This piece is the fixed half of a one-hand ratchet cutter for plastic pipe up to 42 mm, used on damp sites; 100,000 a year. Datum: blade pivot, blade midplane; x toward the moving handle, y toward the handle ends.

- Blade: 2.5 mm thick, 68 mm to the tip, 48 mm to its teeth; side play 0.1 to 0.3 mm. It opens 77.5°. Shut, its edge runs (8.9, −4.3), (29.9, −18.9), (44.8, −51.4). It must come out for changing, with a spring stud 3.9 mm proud at radius 31.
- Pivot screw: shank 6.88 × 11.3 mm, head 10 × 3 mm, M5 nut 8 mm across flats.
- Moving handle: nose 13 mm wide, on a 4.88 mm pin at (54.5, 10.5), 19.4 mm between its head and its retaining ring, 21.5 mm long under the head; swing 47.5°.
- Spring stud, 3.03 mm, at (43, −1).
- Buffer, 6 × 8 × 10.5 mm, for the handle's heel.
- Rubber grip on the back.

The pipe pushes with 1.9 kN, the pivot with 3.6 kN.

One aluminium A380 die casting keeps pivot, hinge and cradle in line without joining screws. It parts in the blade's plane. The handle's hollow opens at 45° and the blade's slot the opposite way, so the blade can leave by the back, with a channel for its stud.

The cheeks are 19 mm across. At the hinge the hollow is 13.8 mm wide, which leaves 0.4 mm each side of the nose and walls of 2.6 mm. Around the pivot the metal is solid, and two pads are sawn 2.7 mm apart for 0.2 mm of play. They stay free of powder coat. The screw seats are 11.0 mm apart, so the 11.3 mm shank takes the nut's clamping. An 8.3 mm hexagon pocket holds the nut.

A bridge between the cheeks stops the blade at both ends. Ledges beside the buffer pocket stop the handle. The slotted cradle supports the pipe on both sides of the edge, which ends 1 mm past its floor.

The part in CadQuery (millimetres):

```python
"""Body."""

from math import cos, radians, sin, tan
import cadquery as cq


def polar(r, angle):
    return r * cos(radians(angle)), r * sin(radians(angle))


HINGE = (54.5, 10.5)
ANCHOR = (43, -1)  # the return spring's stud in the far cheek
DRAFT, EDGE_R = 1.5, 1.2
PIN_HOLE = 5
PIVOT_HOLE = 7
STUD_HOLE = 3
BODY_HALF, JAW_HALF, RIDGE_HALF = 9.5, 8.2, 5
SEAT = [(6.8, 137.3, 2), (2.4, 71.5, 11), (-10.4, 64, 4)]  # where the grip lies
FRAME = [(22, -59.3, 2.5), (26.3, -64.6, 2.5), (39, -50.7, 22), (38.6, -35, 60), (36.3, -21, 40), (36, -7.5, 6.5), (44, -5.3, 8), (51, -8.4, 12),
         (63.8, -9.4, 2), (63.8, 3, 30), (62.7, 18.1, 7.8), (22.5, 18.6, 12), (10.2, 32.5, 26), (12.7, 95, 600), (12.6, 126.5, 10), (18.2, 135.8, 2),
         (12, 137.8, 12), *SEAT, (-22.3, 35, 25), (-22, 13.5, 14), (-7.3, -14.5, 14), (27, -14.7, 16), (34.2, -31, 30), (34, -47, 20)]
JAW = [(23.3, -60.3, 2), (27.3, -65.3, 3), (44.8, -55.4, 40), (62.4, -26, 60), (62.4, -4, 2), (34, -3, 2), (36.5, -38, 10), (36, -49.5, 20)]
RIDGE = [(9, 132.5, 2), (3.6, 132.5, 2.5), (0.6, 88, 60), (-5, 66, 3), (5, 64, 2)]  # under the grip
RAMP_X, RAMP_Y, RAMP_SLOPE = (11, 24.5), -7.5, 11
PANEL = [(-17, 39.5, 5), (-17, 12.5, 6), (-11.5, 4.3, 0), (30, 4.3, 3), (30, 10.5, 3), (17, 17.5, 25), (9, 28, 30), (2.8, 40, 0),
         (2.8, 14, 0), (-11.3, 14, 0), (-11.3, 39.5, 0)]
PANEL_BOSS_R, HATCH_PITCH, HATCH_CELL, HATCH_DEEP = 11, 2.75, 2, 0.5
SIGN, SIGN_R, SIGN_RIM, SIGN_HIGH = (47.4, -20.2), 11.5, 1.4, 0.5  # the warning triangle
HAND = [(-2, 5), (-3.3, -0.5), (-2.2, -3), (-1.4, -1), (-0.7, -1), (-0.7, -5.5), (0.5, -5.5), (0.7, -1.5), (1.4, -1.5), (1.4, -3), (2.5, -0.5), (2.3, 5)]
HEAD_BORE, HEAD_SEAT = 10.4, 6.3
NUT_POCKET, NUT_SEAT = 8.3, -4.7  # for an ISO 7040 M5 nut
DRAW = 45  # the hollow between the cheeks opens this way, the blade's slot the other way
BRIDGE_TOP = -12  # degrees about the pivot; the bridge ties the cheeks, and stops the open blade on its throat and the shut one on its heel
BRIDGE = [(30, -12, 0), (14.2, -7, 2), (12.1, -5.6, 0.6)]  # its underside
LEDGE = [(59, 0, 1), (57.2, 4.2, 0.6), (53.4, 3.8, 1)]  # on both sides of the buffer; it stops the lever's heel
HOLLOW = [(70, 0, 0), *LEDGE, (36.5, -12, 2), (27.2, -13.3, 1), (*polar(30, BRIDGE_TOP), 1), (*polar(10, BRIDGE_TOP), 1), (11, 3, 5), (0.5, 13.5, 8.5),
          (-13.3, 1.7, 1.5), (-18, 13, 8), (-18, 32, 20), (-11, 54.5, 10), (5.2, 72.2, 10), (8.7, 124.5, 2), (50, 169, 0), (160, 90, 0)]
HOLLOW_HALF, HOLLOW_DRAFT = 6.9, 1  # at the hinge
SLOT = [(-130, -54, 0), (-14, -130, 0), (60, -54, 0), (45.1, -41.9, 2), (39.1, -29.4, 2), (47.8, -15, 45), (48, 8, 0), *BRIDGE, (30, 21, 0),
        (-10, 50, 0), (-23, 50, 0)]
SLOT_HALF, SLOT_DRAFT = 1.8, 0.6  # at the hinge
STUD_WAY, STUD_WAY_DEEP = [(-6, -2.8, 0), (130, -7, 0), (130, 7, 0), (-6, 2.8, 0)], 5.9  # the blade's stud leaves by it, through the far cheek's rim
FURROW = [(150, -90, 0), (61.4, -3.4, 1.5), (50.3, -14.5, 8), (43, -29.8, 2), (47.2, -38.8, 2), (130, -128, 0)]  # lightens the jaw's back
FURROW_HALF, INSIDE_R = 2.1, 0.8
PAD = [(-14.8, 0, 10), (-1.4, -13.3, 8.5), (16.7, 5, 0), (3.2, 18, 0)]  # the faces that guide the blade at its pivot
PAD_R, PAD_GAP = 11, 2.7  # they are sawn this far from the pivot, and this far apart
BUFFER_T, BUFFER_WIDE, BUFFER_LONG, BUFFER_R = 6, 8, 10.5, 0.5
BUFFER_ARM = 9  # its middle from the hinge
POCKET_GRIP, POCKET_DRAFT, POCKET_DEEP = 0.1, 3, 9  # the pocket holds its foot and leaves it room to bulge
BLADE_T = 2.5
STUD = polar(31, 124)  # with the blade open it stands clear of the cheeks, where the spring is unhooked
STUD_HEAD_D = 4.2
NECK_AT = 5.1
RETURN_Z = BLADE_T / 2 - NECK_AT


def plan(corners, z=0):
    """A closed outline at height z, each corner rounded by its own radius."""
    outline = cq.Workplane("XY", origin=(0, 0, z))
    for i, (x, y, r) in enumerate(corners):
        corner = cq.Vector(x, y)
        back = (cq.Vector(*corners[i - 1][:2]) - corner).normalized()
        ahead = (cq.Vector(*corners[(i + 1) % len(corners)][:2]) - corner).normalized()
        half_angle = back.getAngle(ahead) / 2
        start = corner + back * (r / tan(half_angle))
        outline = outline.lineTo(start.x, start.y) if i else outline.moveTo(start.x, start.y)
        if r:
            middle = corner + (back + ahead).normalized() * (r / sin(half_angle) - r)
            end = corner + ahead * (r / tan(half_angle))
            outline = outline.threePointArc((middle.x, middle.y), (end.x, end.y))
    return outline.close()


def plate(corners, half):
    """The near half of a cast plate, with draft and a rounded edge."""
    return plan(corners).extrude(half, taper=DRAFT).faces(">Z").edges().fillet(EDGE_R)


def tapered(corners, half, draft, at, way, radius):
    """A room over a plan: 2 x half high at the point at, and higher toward way."""
    room = plan(corners, -15).extrude(30)
    for side in (1, -1):
        limit = cq.Plane(origin=(*at, side * half), normal=(*polar(-tan(radians(draft)), way), side))
        room = room.cut(cq.Workplane(limit).rect(1000, 1000).extrude(60))
    return room.faces(">Z or <Z").edges().fillet(radius)


# the outside
body = plate(FRAME, BODY_HALF).union(plate(JAW, JAW_HALF)).union(plate(RIDGE, RIDGE_HALF))

ramp_plane = cq.Plane(
    origin=(sum(RAMP_X) / 2, RAMP_Y, BODY_HALF), xDir=(1, 0, 0), normal=(0, -tan(radians(RAMP_SLOPE)), 1)
)
ramp_wide, ramp_flare = RAMP_X[1] - RAMP_X[0], 2 * 4 * tan(radians(20))
ramp = (
    cq.Workplane(ramp_plane)
    .rect(ramp_wide, 30)
    .workplane(offset=4)
    .rect(ramp_wide + ramp_flare, 30 + ramp_flare)
    .loft(ruled=True)
)
body = body.cut(ramp)

cells = (
    cq.Workplane("XY", origin=(0, 0, BODY_HALF))
    .transformed(rotate=(0, 0, 45))
    .rarray(HATCH_PITCH, HATCH_PITCH, 31, 31)
    .box(HATCH_CELL, HATCH_CELL, 4 * HATCH_DEEP, combine=False)
)
hatch = (
    plan(PANEL, BODY_HALF - HATCH_DEEP)
    .extrude(HATCH_DEEP)
    .cut(cq.Workplane("XY").cylinder(4 * BODY_HALF, PANEL_BOSS_R))
    .intersect(cells)
    .solids()
    .filter(lambda cell: cell.Volume() > 0.8 * HATCH_DEEP)
)
body = body.cut(hatch)

sign_outer = [(*polar(SIGN_R, angle), SIGN_RIM + 0.6) for angle in (-90, 30, 150)]
sign_inner = [(*polar(SIGN_R - 2 * SIGN_RIM, angle), 0.6) for angle in (-90, 30, 150)]
sign = (
    plan(sign_outer)
    .extrude(SIGN_HIGH)
    .cut(plan(sign_inner).extrude(SIGN_HIGH))
    .union(cq.Workplane("XY").polyline(HAND).close().extrude(SIGN_HIGH))
    .translate((*SIGN, JAW_HALF))
)
body = body.union(sign).mirror("XY", union=True)

head_bore = cq.Solid.makeCone(
    HEAD_BORE / 2, HEAD_BORE / 2 + 4 * tan(radians(3)), 4, cq.Vector(0, 0, HEAD_SEAT), cq.Vector(0, 0, 1)
)
nut_pocket = (
    cq.Workplane(cq.Plane(origin=(0, 0, NUT_SEAT), xDir=(1, 0, 0), normal=(0, 0, -1)))
    .polygon(6, NUT_POCKET / cos(radians(30)))
    .workplane(offset=5)
    .polygon(6, (NUT_POCKET + 2 * 5 * tan(radians(2))) / cos(radians(30)))
    .loft(ruled=True)
)
stud_head = cq.Solid.makeCone(
    STUD_HEAD_D / 2 + 0.3,
    STUD_HEAD_D / 2 + 0.3 + tan(radians(10)),
    1,
    cq.Vector(*ANCHOR, RETURN_Z - NECK_AT),
    cq.Vector(0, 0, -1),
)
body = body.cut(cq.Workplane(obj=head_bore)).cut(nut_pocket).cut(cq.Workplane(obj=stud_head))

# the hollow between the cheeks, with the buffer's pocket
buffer_plane = cq.Plane(origin=(*HINGE, 0), xDir=(*polar(1, DRAW - 90), 0), normal=(*polar(1, DRAW), 0))
buffer_foot = cq.Sketch().rect(BUFFER_T - POCKET_GRIP, BUFFER_WIDE + 0.3).vertices().fillet(BUFFER_R).reset()
pocket = (
    cq.Workplane(buffer_plane)
    .transformed(offset=(BUFFER_ARM, 0, -BUFFER_LONG))
    .placeSketch(buffer_foot)
    .extrude(POCKET_DEEP, taper=-POCKET_DRAFT)
)
hollow = tapered(HOLLOW, HOLLOW_HALF, HOLLOW_DRAFT, HINGE, DRAW, INSIDE_R).union(pocket)

# the blade's slot
stud_way = (
    tapered(STUD_WAY, STUD_WAY_DEEP / 2, SLOT_DRAFT, (0, 0), 0, INSIDE_R)
    .rotate((0, 0, 0), (0, 0, 1), DRAW + 180)
    .translate((*STUD, -STUD_WAY_DEEP / 2))
)
slot = (
    tapered(SLOT, SLOT_HALF, SLOT_DRAFT, HINGE, DRAW + 180, INSIDE_R)
    .cut(plan(PAD, -BODY_HALF).extrude(2 * BODY_HALF))
    .union(stud_way)
)

furrow = tapered(FURROW, FURROW_HALF, DRAFT, FURROW[1][:2], DRAW - 90, INSIDE_R)

body = (
    body.cut(hollow)
    .cut(slot)
    .cut(furrow)
    .cut(cq.Workplane("XY").cylinder(PAD_GAP, PAD_R))
    .cut(cq.Workplane("XY").cylinder(4 * BODY_HALF, PIVOT_HOLE / 2))
    .cut(cq.Workplane("XY", origin=(*HINGE, 0)).cylinder(4 * BODY_HALF, PIN_HOLE / 2))
    .cut(cq.Workplane("XY", origin=(*ANCHOR, -BODY_HALF)).circle(STUD_HOLE / 2).extrude(BODY_HALF))
)

result = body
```
